Design the rear lid of a servo case, which also carries the free pivot of a swinging bracket. We need 5,000 a year. Distances are outward from the seam; x runs from the pivot axis.

- Outline x −10 to 30, y ±10; outer face at 7.5.
- Pivot bearing 5 × 8 × 2.5 from 9.0 to 11.5, its inner ring clamped by an M3 screw and washer. Its disc turns from 9.0 outward. Load 80 N across the axis, 46 N along it.
- Case opening: 37.6 × 17.6, its corners cut by 4.4 and rounded to 3.5. Sockets and motor occupy its long sides.
- Motor, 16 mm across at x = 19.75, reaches 4.0; its leads run along both sides, from a plug 9.2 × 4.3 at x = 6.4 that reaches 0.2; they dip to 3.65.
- Three hot transistors in a row at x = −6.6, about 8 mm long, tops 4.2 inside the seam. A 1.5 mm soft pad cools them, squeezed by about a quarter.
- M2 case screws at (−8, ±8), (28, ±8), heads 3 × 1.4, must sit below the face.
- M2 screws of the fixed base bracket, 3 mm deep, at (20, ±7), (27, 0). Its 2 mm sheet lies on the face from x = 10.

Pivot, lid and heat path can be one piece if it is aluminium, so I mill it from 6061-T6: inside first, then boss and stub.

The stub is 4.97 mm, an easy fit in the bearing. It is 2.4 mm long against a 2.5 mm ring, so the washer clamps the ring and not the stub. With the M3 thread through it, 80 N at mid-bearing gives only about 10 MPa. A 5.8 mm shoulder stands on a 19 mm boss and holds the disc 0.5 mm clear.

The pocket floor is 3 mm thick. That gives the bracket screws their full thread and leaves 0.5 mm behind the motor.

Two lips, 1.2 mm high with 0.05 mm play, locate the cover. They stand at the ends only, because sockets and motor take the sides. A 2.2 × 8 mm rib rises 3.05 mm past the seam and squeezes the pad by 0.35 mm. Case screw heads sink into bores 3.5 mm deep. These leave 0.4 mm of wall at the case's corners. A 0.3 mm edge chamfer would thin it to 0.1 mm at the face, a rim that burrs and nicks, so the chamfer is only 0.1 mm, which leaves 0.3 mm.

CAD program (CadQuery, mm):

```python
"""Rear cover. z = 0 is the middle of the case: the seam lies at z = -12.5, and outward is -z."""

import math
import cadquery as cq

CASE_LENGTH, CASE_WIDTH, CASE_DEPTH = 40, 20, 40
CASE_RADIUS, CASE_EDGE = 2, 0.1  # a wider chamfer would thin the rim outside the case screws' heads
AXIS_FROM_END = 10
CASE_MID = CASE_LENGTH / 2 - AXIS_FROM_END
REAR = -CASE_DEPTH / 2
REAR_SEAM = REAR + 7.5
CORNERS = [(CASE_MID + i * (CASE_LENGTH / 2 - CASE_RADIUS), j * (CASE_WIDTH / 2 - CASE_RADIUS)) for i in (-1, 1) for j in (-1, 1)]
WALL, CHAMBER_CORNER, CHAMBER_RADIUS = 1.2, 4.4, 3.5
LIP_HEIGHT, LIP_WIDTH, LIP_PLAY = 1.2, 0.8, 0.05  # two lips locate and clock the rear cover
LEAD_IN = 0.3
BOSS_HEIGHT, REAR_BOSS = 1, 19  # the disc screws' tips pass 0.5 above the bosses
CORNER_BORE = 3.2
CORNER_BORE_DEPTH = 3.5
M2, M3 = 2, 3
CLEARANCE = {M2: 2.2, M3: 3.2}
BOLT_CIRCLE = 14  # the standard 25T servo disc: 4 x M3 on 14
AXIS_HEIGHT = 37
BASE_EYE_HEIGHT = 17
BASE_EYE_X = AXIS_HEIGHT - BASE_EYE_HEIGHT
BASE_SCREWS = [(BASE_EYE_X, -BOLT_CIRCLE / 2), (BASE_EYE_X + BOLT_CIRCLE / 2, 0), (BASE_EYE_X, BOLT_CIRCLE / 2)]
SWING_INSIDE = 49
DISC_THICK = 3
DISC_FACE = SWING_INSIDE / 2
DISC_BACK = DISC_FACE - DISC_THICK
# Gears: module, teeth
MOTOR_PINION, FIRST_WHEEL = (0.3, 9), (0.3, 52)  # the finest hob is module 0.3
THIRD_PINION, OUTPUT_GEAR = (0.4, 11), (0.4, 42)


def centres(a, b):
    return a[0] * (a[1] + b[1]) / 2


CENTRE_X = centres(THIRD_PINION, OUTPUT_GEAR)
MOTOR_X = CENTRE_X + centres(MOTOR_PINION, FIRST_WHEEL)
IDLER_BEARING = (5, 8, 2.5)
STUB_SHOULDER = 5.8
END_PLAY = 0.1
STUB = IDLER_BEARING[0] - 0.03  # an easy fit: the screw clamps the ring against the shoulder
STUB_END = END_PLAY - DISC_BACK - IDLER_BEARING[2]
SOCKET_HEIGHT = 4.8
WINDOW_PLAY = 0.2
WINDOW_DEPTH = SOCKET_HEIGHT + 2 * WINDOW_PLAY
BOARD_Z = REAR_SEAM + WINDOW_DEPTH - WINDOW_PLAY
REAR_FLOOR, REAR_LIP_GAP, MOTOR_ROOM = REAR + 3, (-2, 24.5), 16.6
UPPER_FET_X = -6.6
FET_HEIGHT = 0.8
PAD_WIDTH, PAD_LENGTH, PAD_THICK, PAD_SQUEEZE = 2.2, 8, 1.5, 0.35
PEDESTAL_TOP, POCKET_RADIUS = BOARD_Z - FET_HEIGHT - PAD_THICK + PAD_SQUEEZE, 4
ON_BASE = (False, True, False)


def level(z):
    return cq.Workplane("XY", origin=(0, 0, z))


def underside(z):
    return cq.Workplane(cq.Plane(origin=(0, 0, z), xDir=(1, 0, 0), normal=(0, 0, -1)))


def chamber(z, height, inset=0.0):
    """The eight-sided inside of the case, which leaves a post in each corner for a case screw."""
    return (
        level(z)
        .center(CASE_MID, 0)
        .rect(CASE_LENGTH - 2 * (WALL + inset), CASE_WIDTH - 2 * (WALL + inset))
        .extrude(height)
        .edges("|Z")
        .chamfer(CHAMBER_CORNER - inset * (2 - math.sqrt(2)))
        .edges("|Z")
        .fillet(CHAMBER_RADIUS - inset)
    )


def pedestal():
    """The rear cover's rib, which takes the heat of the three upper MOSFETs through a soft pad."""
    return (
        level(REAR_SEAM)
        .center(UPPER_FET_X, 0)
        .rect(PAD_WIDTH, PAD_LENGTH)
        .extrude(PEDESTAL_TOP - REAR_SEAM)
        .edges("|Z")
        .fillet(0.5)
    )


def rear_pocket(z, height):
    """Room for the motor's end and its leads."""
    inset, start = LIP_PLAY + LIP_WIDTH, UPPER_FET_X + PAD_WIDTH / 2 + LEAD_IN
    leads = (
        level(z)
        .center(start, 0)
        .box(CASE_LENGTH / 2, CASE_WIDTH - 2 * (WALL + inset), height, centered=ON_BASE)
        .edges("|Z")
        .fillet(POCKET_RADIUS)
    )
    motor = level(z).center(MOTOR_X, 0).circle(MOTOR_ROOM / 2).extrude(height)
    return (
        chamber(z, height, inset)
        .intersect(level(z).box(CASE_LENGTH, CASE_WIDTH, height, centered=ON_BASE))
        .union(leads)
        .union(motor)
    )


def rear_lips():
    """A lip at each end; sockets and motor take the sides."""
    gap = (
        level(REAR_SEAM)
        .center(REAR_LIP_GAP[0], 0)
        .box(REAR_LIP_GAP[1] - REAR_LIP_GAP[0], CASE_WIDTH, LIP_HEIGHT, centered=ON_BASE)
    )
    return chamber(REAR_SEAM, LIP_HEIGHT, LIP_PLAY).cut(gap)


boss = REAR - BOSS_HEIGHT
cover = (
    level(REAR)
    .center(CASE_MID, 0)
    .rect(CASE_LENGTH, CASE_WIDTH)
    .extrude(REAR_SEAM - REAR)
    .edges("|Z")
    .fillet(CASE_RADIUS)
    .faces("<Z")
    .edges()
    .chamfer(CASE_EDGE)
)
cover = cover.union(level(boss).circle(REAR_BOSS / 2).extrude(BOSS_HEIGHT).faces("<Z").edges().chamfer(LEAD_IN))

# Idler stub
cover = cover.union(level(-DISC_BACK).circle(STUB_SHOULDER / 2).extrude(boss + DISC_BACK))
cover = cover.union(level(STUB_END).circle(STUB / 2).extrude(-DISC_BACK - STUB_END).faces("<Z").edges().chamfer(LEAD_IN))

# Lips, pocket and the thermal pad's rib
cover = (
    cover.union(rear_lips())
    .cut(rear_pocket(REAR_FLOOR, REAR_SEAM + LIP_HEIGHT - REAR_FLOOR))
    .union(pedestal())
)

# Screw holes
cover = cover.copyWorkplane(level(0)).pushPoints([(0, 0)]).hole(M3)
cover = cover.copyWorkplane(level(0)).pushPoints(BASE_SCREWS).hole(M2)
cover = (
    cover.copyWorkplane(underside(REAR))
    .pushPoints(CORNERS)
    .cboreHole(CLEARANCE[M2], CORNER_BORE, CORNER_BORE_DEPTH)
)

result = cover
```
